The front eye of an actuator must turn by hand to suit its pin, yet pass the full thrust to the rod. This part closes the rod's end and is the eye's bearing.

Datum: the outer face, inwards.

- Rod: 20 mm outside, tapped M18 x 1, 22 mm deep, its tip tapered to 19 mm.
- Eye: a journal of 11.94 mm behind a shoulder 18 mm across that bears on the outer face. The journal will be cut 0.2 mm longer than this part. A 16 mm washer on its end, held by an M8 screw, takes the pull.
- Seal: O-ring 11.5 x 1.5 on the journal, against cleaning spray.
- If the drive overruns as it closes, the end next to the rod's tip enters a 20.6 mm hole.
- It must be tightened with a spanner.
- Load: 1,000 N both ways, 5,000 N briefly. Turned only at fitting.
- 20,000 a year.

Brass C360 runs well on the aluminium journal, doesn't rust and turns quickly, so the plug is turned from bar.

- **Head.** 20 mm across, like the rod, so it enters the hole. It is 4 mm thick, with two flats 18 mm apart for a spanner.
- **Shank.** 12 mm long, M18 x 1, with a 2 mm undercut so the head seats on the rod.
- **Bearing.** The 12 mm bore is 13.2 mm long behind the gland, and leaves the journal 0.06 mm of play.
- **Seal.** A 14.4 mm gland, 2.8 mm deep, squeezes the 1.5 mm cord by 0.27 mm, or 18%. On the journal the ring is 14.9 mm across, so a 20° ramp starting at 15 mm, with rounded edges, takes it in uncut.
- **Strength.** The ramp leaves 68 mm² of face under the eye's shoulder: 74 MPa at 5,000 N. Between gland and undercut 79 mm² remains: 63 MPa. The flats run the head's full thickness, so it bears on only 25 mm² of the rod's tip: 200 MPa, to be tested.

CAD program (FreeCAD, mm):

```python
"""Rod plug. Closes the rod and bears the front eye; its head has two spanner flats and the gland of an O-ring."""

from math import radians, tan
import FreeCAD as App
import Part
from FreeCAD import Vector

SWIVEL_CORD = 1.5
SQUEEZED = 0.8
RAMP_ANGLE, RAMP_EDGE_R = 20, 0.3  # lead-in of an O-ring's seat (ISO 3601-2)
SWIVEL_D = 12
PLUG_HEAD = 4
PLUG_SHANK = 12
PLUG_FLATS = 18
PLUG_GLAND = 2.8
ROD_D = 20
ROD_THREAD = 18
ROD_TIP_D = 19
UNDERCUT_D = 16.6
UNDERCUT_L = 2


def turned(*points):
    """A solid of revolution through (radius, place along the axis) points."""
    outline = [Vector(r, 0, z) for r, z in points]
    face = Part.Face(Part.makePolygon(outline + outline[:1]))
    return face.revolve(Vector(0, 0, 0), Vector(0, 0, 1), 360)


def lead_in(r, z, rise):
    """The two ends of the ramp that takes an O-ring from a face at z onto its seat of radius r."""
    return [(r + rise, z), (r, z + abs(rise) / tan(radians(RAMP_ANGLE)))]


def shank(shoulder, end):
    """Outline of an M18 x 1 spigot with its undercut."""
    r, neck = ROD_THREAD / 2, UNDERCUT_D / 2
    return [(neck, shoulder), (neck, shoulder + UNDERCUT_L), (r, shoulder + UNDERCUT_L), (r, end - 0.7), (r - 0.7, end), (0, end)]


def gland_outline():
    """From the rod plug's face inward."""
    r = SWIVEL_D / 2 + SWIVEL_CORD * SQUEEZED
    return [*lead_in(r, 0, SWIVEL_CORD * (1 - SQUEEZED)), (r, PLUG_GLAND)]


gland = gland_outline()
flats = [
    Part.makeBox(ROD_D, 2, PLUG_HEAD, Vector(-ROD_D / 2, y, 0))
    for y in (-PLUG_FLATS / 2 - 2, PLUG_FLATS / 2)
]
plug = turned((0, 0), (ROD_TIP_D / 2, 0), (ROD_D / 2, 0.5), (ROD_D / 2, PLUG_HEAD), *shank(PLUG_HEAD, PLUG_HEAD + PLUG_SHANK))
for flat in flats:
    plug = plug.cut(flat)
plug = plug.cut(turned((0, 0), *gland, (0, PLUG_GLAND)))
# both ends of the gland's ramp
ramp_edges = [
    e for e in plug.Edges
    if isinstance(e.Curve, Part.Circle) and e.Curve.Radius < ROD_THREAD / 2 and e.CenterOfMass.z < PLUG_GLAND / 2
]
plug = plug.makeFillet(RAMP_EDGE_R, ramp_edges)
plug = plug.cut(Part.makeCylinder(SWIVEL_D / 2, PLUG_HEAD + PLUG_SHANK))

result = plug
Part.show(result)
```
